One body holds every fixed part of an indoor two-axis fine-positioning stage. Datum: base centre, z up, mm.
- Base screws, from above: M3 at (-38,-16), (19,38), (18,-42).
- Lever foot, z 4.5: Ø2.5 dowels (38,13.9), (38,27.9); M2.5 screws (38,18.3), (38,23.5).
- Guide anchors, z 2.5: Ø2.5 dowels (-8.5,-42.5), (1.1,-42.5), (-8.5,43.8), (-18.1,43.8); M2.5 screws (-3.7,-42.5), (-13.3,43.8).
- Stop rods Ø2.5: (43,±5.5), tops z 20.5.
- Probe carriers, z 4: M2.5 at (-13,35.65), (-7.4,35.65), (-35.65,13), (-35.65,7.4).
- Board, z 4.5: M2 at (-44.3,19.1), (-44.3,37.3); earth (-44.3,13.3).
- z 10.5: M8x0.75 spring cap, +y wall, x 0; Ø10 key access with Ø13.7 plugs, -y wall x 31, +x wall y -31.
- -x wall: Micro-D (y 28.2, z 10), MMCX y 24 and 32.4, z 17.7. +y wall: MMCX x -34.2, z 9.3 and 17.7.
- Covers, 1.5 thick: 98 square above, 67 below; M2 on 88 and 60 squares.
The carriage moves within x ±46.8, z 3 to 21. A Ø40 aperture through the stage's middle stays clear. In an overload, spring: 102 N; lever: 194 N, along y at x 0. Yearly: 200.

The spring and the lever each push with less than 200 N. The lever's force acts 38 mm from its foot, though, so the two dowels there, 14 mm apart, take 194 x 38 / 14 = 527 N each across the foot, and 536 N with their share of the push. On 4 mm of a 2.5 mm pin that is 54 MPa, and 7075-T6 yields near 500 MPa, so room and accurate seats decide the shape. I mill it from 7075-T6, 100 mm square and 23 mm high, and plate it with nickel, masking threads and pin holes.

The walls are 2.5 mm thick, which leaves the carriage 0.7 mm. They thicken where something needs depth: 6.4 mm at the spring cap's thread, and 5 mm at the key bores, so that a 3 mm plug recess still has 2 mm behind it.

The room goes down in steps, one for each seat: anchors at 2.5 mm, probes at 4 mm, lever and board at 4.5 mm. All of these are cut from above. Inside corners are mostly R2.6, for the cutter.

The base screws sit in round bosses with their seats at z 8. A 57 x 54 mm hatch through the floor gives the leads a way under the carriage and keeps the aperture open; the lower cover closes it round a Ø41 hole. Both covers lie in recesses. Dowel holes are 2.48 mm, for a press fit.

The part in build123d (millimetres):

```python
"""Frame."""

from build123d import *

SIDE, HEIGHT, EDGE_BREAK = 100, 23, 0.2
SHEET = 1.5
COVER = 98
COVER_R = 5
COVER_PLAY = 0.2
COVER_PITCH = 88
BOLTS, BOLT_RECESS = [(-38, -16), (19, 38), (18, -42)], 7.4
BOLT_HOLE, BOLT_SEAT, BOSS_R = 3.4, 8, 4.7  # for ISO 4762 M3 with an ISO 7089 washer
STACK_LINE, AXIS_Z, PLUG_D = 31, 10.5, 13.7  # each plug lies on the axis of a piezo stack, which a lever carries
PLUG_L = 3
KEY_BORE = 10
LID = 67
LID_R = 3.5
LID_PITCH = 60
SUNK = 0.2  # of the bottom cover and of screw heads, above the mounting face
M2 = 2
M2_DEPTH = 4.4
M25 = 2.5
M25_CLEAR = 2.7
M25_HEAD = 5.6
M25_RECESS = 4.8
M25_SINK = 2.7
PIN_TIGHT = 2.48
FLOOR = 2.5
BENCH = 4
CHEEK_TOP = 16.3
CEILING, GAP = HEIGHT - SHEET, 0.7
FRAME_R = 2.6
LINK_R = 2.1
LEAF_T = 0.3
BAR_W = 5.5
X_GUIDE_FRONT = -45
X_GUIDE_REAR = 41
X_GUIDE_MID = -8.5
ANCHOR_T = 5
ANCHOR_PITCH = 9.6
PIVOT = 38
HINGE_LINE = 32
LEVER_H = 12
FOOT_W, FOOT_END, FOOT_MID, FOOT_PITCH, DOWEL_PITCH = 5.8, 12.3, 20.9, 5.2, 14
CHANNEL_OUT = 37.6
FOOT_FRONT = HINGE_LINE - LINK_R
FOOT_IN = PIVOT - FOOT_W / 2
LEVER_LOW = AXIS_Z - LEVER_H / 2
CAP_D = 8
PLATE_T = 1
SENSOR_GAP = 0.25
LUG_FACE = 30
CARRIER_FACE = LUG_FACE + 2 * PLATE_T + SENSOR_GAP
CARRIER_W = 11
CARRIER_T = 6.8
CARRIER_AT = 10.2
CARRIER_PITCH = 5.6
CARRIER_SEAT = 6
X_RODS_AT = (43, 5.5)
ROD_DEPTH = 5.5
RAIL_FROM = -22
WALL, PLUG_WALL, PLUG_CORNER_R, PLUG_WALL_END, CORNER_BOSS, CORNER_BOSS_R, CAP_WALL = 47.5, 45, 8.5, -25, 40.5, 3.5, 43.6
CHEEK, CHEEK_END, BENCH_X, HATCH, HATCH_WEST, LID_BOSS_R = CHANNEL_OUT + GAP, 9, 27.5, 27, 30, 2.4
BOARD_SCREWS = [(-44.3, 19.1), (-44.3, 37.3)]
EARTH_AT = (-44.3, 13.3)
LEDGE_W = 6
LEDGE_END = -28.5
SOCKET_Y, SOCKET_Z, SOCKET_SCREWS = 28.2, 10, 18.16  # Micro-D 15 socket, MIL-DTL-83513, at its largest sizes
SOCKET_BODY = (13.97, 6.86, 5)
OPENING_R = 0.8
OPENING_PLAY = 0.2
JACK_D = 2.18
COAX_HOLE = 5
COAX_X = -34.2
COAX_Z = 17.7
COAX_APART = 8.4
UP, DOWN = (Align.CENTER, Align.CENTER, Align.MIN), (Align.CENTER, Align.CENTER, Align.MAX)
FOOT_SCREWS, FOOT_DOWELS = ([(PIVOT, FOOT_MID + s * pitch / 2) for s in (-1, 1)] for pitch in (FOOT_PITCH, DOWEL_PITCH))
CARRIER_SCREWS = [(-CARRIER_AT + s * CARRIER_PITCH / 2, CARRIER_FACE + CARRIER_T / 2) for s in (-1, 1)]
FRONT_ANCHOR, REAR_ANCHOR = X_GUIDE_FRONT + ANCHOR_T / 2, X_GUIDE_REAR + LEAF_T + ANCHOR_T / 2
ANCHOR_SCREWS, ANCHOR_PINS = ([(X_GUIDE_MID + s * a, y) for s, y in ((1, FRONT_ANCHOR), (-1, REAR_ANCHOR)) for a in at] for at in ([ANCHOR_PITCH / 2], [0, ANCHOR_PITCH]))
SOCKET = Location(Plane((-SIDE / 2, SOCKET_Y, SOCKET_Z), x_dir=(0, 1, 0), z_dir=(-1, 0, 0)))
COAX_SOCKETS = [*[Location(Plane((COAX_X, WALL, z), x_dir=(1, 0, 0), z_dir=(0, 1, 0))) for z in (COAX_Z - COAX_APART, COAX_Z)],  # X target, Y target
                *[Location(Plane((-WALL, SOCKET_Y + s * COAX_APART / 2, COAX_Z), x_dir=(0, 1, 0), z_dir=(-1, 0, 0))) for s in (-1, 1)]]  # Y probe, X probe
X_RODS = [(X_RODS_AT[0], s * X_RODS_AT[1]) for s in (-1, 1)]


def square(pitch):
    return [(a * pitch / 2, b * pitch / 2) for a, b in ((-1, -1), (1, -1), (1, 1), (-1, 1))]


def turned_over(points):
    """Places for one axis of travel, as they lie for the other: mirrored in the line y = -x."""
    return [(-y, -x, *radius) for x, y, *radius in points]


def mirrored(points, sx, sy):
    """The same corners in another quarter, still running the same way round."""
    return [(sx * x, sy * y, *radius) for x, y, *radius in points][::sx * sy]


def outline(points):
    """A face from corners (x, y), or (x, y, radius) where they are round."""
    face = Face(Wire.make_polygon([p[:2] for p in points]))
    face = face if face.normal_at().Z > 0 else Face(Wire.make_polygon([p[:2] for p in points[::-1]]))
    for p in points:
        if len(p) > 2:
            face = face.fillet_2d(p[2], [face.vertices().sort_by_distance(p[:2])[0]])
    return face


def patch(x0, x1, y0, y1, *radius):
    return outline([(x0, y0, *radius), (x1, y0, *radius), (x1, y1, *radius), (x0, y1, *radius)])


def round_patch(radius, at=(0, 0)):
    return Face(Wire.make_circle(radius, Plane((*at, 0), x_dir=(0, 1, 0))))


def layer(plan, bottom, top, mode=Mode.ADD):
    extrude(plan.moved(Pos(0, 0, bottom)), amount=top - bottom, dir=(0, 0, 1), mode=mode)


def on(z, points):
    return Locations(*[(x, y, z) for x, y in points])


def facing(point, way):
    """A place whose z axis points that way."""
    return Location(Plane(point, z_dir=way))


def blind_hole(d, depth):
    Cylinder(d / 2, depth, align=DOWN, mode=Mode.SUBTRACT)


def foot_screw_hole():
    """Through a lever's seat, with the recess for ISO 4762 M2.5."""
    CounterBoreHole(M25_CLEAR / 2, M25_RECESS / 2, M25_SINK, LEVER_LOW)


def frame_room(level):
    """The plan of the frame's room just above a level: lower down, more ledges stand in it."""
    (ax, ay), (bx, by), (cx, cy) = BOLTS
    r, boss, ledge, ledge_from = FRAME_R, BOSS_R - 0.1, WALL - LEDGE_W, EARTH_AT[1] - LEDGE_W / 2
    anchor_bay, near_side, far_side = X_GUIDE_MID + BAR_W / 2 + GAP, CARRIER_AT - CARRIER_W / 2, CARRIER_AT + CARRIER_W / 2
    screw_boss = [(WALL, CORNER_BOSS, r), (CORNER_BOSS, CORNER_BOSS, CORNER_BOSS_R), (CORNER_BOSS, WALL, r)]
    web = [(-WALL, ay + BOSS_R, r), (ax, ay + BOSS_R), (ax, ay - BOSS_R), (-WALL, ay - BOSS_R, r)] if level < CHEEK_TOP else []  # the carriage's deck passes over it
    front = [*mirrored(screw_boss, -1, -1), (cx - BOSS_R, -WALL, r), (cx - BOSS_R, cy + BOSS_R, boss)]
    near = [(cx + BOSS_R, cy + BOSS_R, boss), (cx + BOSS_R, -PLUG_WALL, r), (PLUG_WALL, -PLUG_WALL, PLUG_CORNER_R), (PLUG_WALL, PLUG_WALL_END), (WALL, RAIL_FROM, r)]
    cheek = [(WALL, -CHEEK_END, r), (CHEEK, -CHEEK_END)]
    lever_seat = [(CHEEK, CHEEK_END, r), (FOOT_IN, FOOT_END), (FOOT_IN, FOOT_FRONT), (WALL, FOOT_FRONT, r)]
    east = {CHEEK_TOP: [], LEVER_LOW: [*cheek, (CHEEK, CHEEK_END), (WALL, CHEEK_END, r)], BENCH: cheek + lever_seat}
    lever_bay = [*screw_boss, (bx + BOSS_R, WALL, r), (bx + BOSS_R, by - BOSS_R, boss)]
    rear = [(bx - BOSS_R, by - BOSS_R, boss), (bx - BOSS_R, CAP_WALL, r), (anchor_bay, CAP_WALL), (anchor_bay, WALL, r)]
    probe_seat = [(-ledge, far_side, r), (-CARRIER_FACE, far_side), (-CARRIER_FACE, near_side), (-CARRIER_FACE - CARRIER_SEAT, near_side), (-ledge, ledge_from, r)]
    board_ledges = [(LEDGE_END, WALL, r), (LEDGE_END, CORNER_BOSS), (-ledge, CORNER_BOSS, r), *(probe_seat if level == FLOOR else [(-ledge, ledge_from)]), (-WALL, ledge_from, r)]
    right = near + (east[level] + lever_bay if level > FLOOR else [cheek[0], (BENCH_X, -CHEEK_END), (BENCH_X, by - BOSS_R, r)])
    return (outline(web + front + right + rear + (board_ledges if level < LEVER_LOW else mirrored(screw_boss, -1, 1))) - round_patch(BOSS_R, (ax, ay))).face()


def frame_pockets():
    """Floor, top and plan of each step of the room. A seat for each probe and three bosses for the bottom cover stand on the floor."""
    with BuildSketch() as lowest:
        add(frame_room(FLOOR))
        with Locations(*[p for p in square(LID_PITCH) if min(p) < 0]):
            Circle(LID_BOSS_R, mode=Mode.SUBTRACT)
        add(patch(-CARRIER_AT - CARRIER_W / 2, -CARRIER_AT + CARRIER_W / 2, CARRIER_FACE, CARRIER_FACE + CARRIER_SEAT), mode=Mode.SUBTRACT)
    steps = [(level, top, frame_room(level)) for level, top in ((CHEEK_TOP, CEILING), (LEVER_LOW, CHEEK_TOP), (BENCH, LEVER_LOW))]
    return steps + [(FLOOR, BENCH, lowest.face())]


def hatch_plan():
    """The piezo stacks' leads run in it, under the carriage."""
    return patch(-HATCH_WEST, HATCH, -HATCH, HATCH, FRAME_R)


def recess_plan(side, radius):
    """The room for a square cover."""
    half = side / 2 + COVER_PLAY
    return patch(-half, half, -half, half, radius + COVER_PLAY)


def socket_opening():
    """For the Micro-D socket. The connector on its pigtail passes through broadside."""
    length, width = (size / 2 + OPENING_PLAY for size in SOCKET_BODY[:2])
    return SOCKET * patch(-length, length, -width, width, OPENING_R)


half = SIDE / 2
with BuildPart() as frame:
    Box(SIDE, SIDE, HEIGHT, align=UP)
    chamfer(frame.edges().filter_by(Axis.Z), EDGE_BREAK)
    chamfer(frame.edges().group_by(Axis.Z)[0] + frame.edges().group_by(Axis.Z)[-1], EDGE_BREAK)
    layer(recess_plan(COVER, COVER_R), CEILING, HEIGHT, Mode.SUBTRACT)
    # The room, its ledges and its holes
    for level, top, plan in frame_pockets():
        layer(plan, level, top, Mode.SUBTRACT)
    layer(recess_plan(LID, LID_R), 0, SHEET + SUNK, Mode.SUBTRACT)
    layer(hatch_plan(), 0, BENCH, Mode.SUBTRACT)
    with on(CEILING, BOLTS):
        CounterBoreHole(BOLT_HOLE / 2, BOLT_RECESS / 2, CEILING - BOLT_SEAT, HEIGHT)
    with on(CEILING, square(COVER_PITCH)):
        blind_hole(M2, M2_DEPTH)
    with on(LEVER_LOW, square(LID_PITCH) + BOARD_SCREWS + [EARTH_AT]):
        blind_hole(M2, LEVER_LOW)
    with on(LEVER_LOW, CARRIER_SCREWS + turned_over(CARRIER_SCREWS)):
        blind_hole(M25, LEVER_LOW)
    with on(LEVER_LOW, FOOT_DOWELS + ANCHOR_PINS):
        blind_hole(PIN_TIGHT, LEVER_LOW)
    with on(CHEEK_TOP, X_RODS):
        blind_hole(PIN_TIGHT, ROD_DEPTH)
    with Locations(*[facing((x, y, 0), (0, 0, -1)) for x, y in FOOT_SCREWS]):
        foot_screw_hole()
    with Locations(*[facing((x, y, 0), (0, 0, -1)) for x, y in ANCHOR_SCREWS]):
        CounterSinkHole(M25_CLEAR / 2, M25_HEAD / 2 + SUNK, FLOOR, 90)
    with Locations(facing((STACK_LINE, -half, AXIS_Z), (0, -1, 0)), facing((half, -STACK_LINE, AXIS_Z), (1, 0, 0))):
        CounterSinkHole(PLUG_D / 2, PLUG_D / 2 + EDGE_BREAK, PLUG_L, 90)
        blind_hole(KEY_BORE, half - PLUG_WALL)
    with Locations(facing((0, half, AXIS_Z), (0, 1, 0))):
        blind_hole(CAP_D, half - CAP_WALL)
    extrude(socket_opening(), amount=half - WALL + 1, dir=(1, 0, 0), mode=Mode.SUBTRACT)
    with Locations(*[SOCKET * Pos(s * SOCKET_SCREWS / 2, 0, 0) for s in (-1, 1)]):
        blind_hole(JACK_D, half - WALL + 1)
    with Locations(*[place * Pos(0, 0, half - WALL) for place in COAX_SOCKETS]):
        blind_hole(COAX_HOLE, half - WALL + 1)

result = frame.part
```
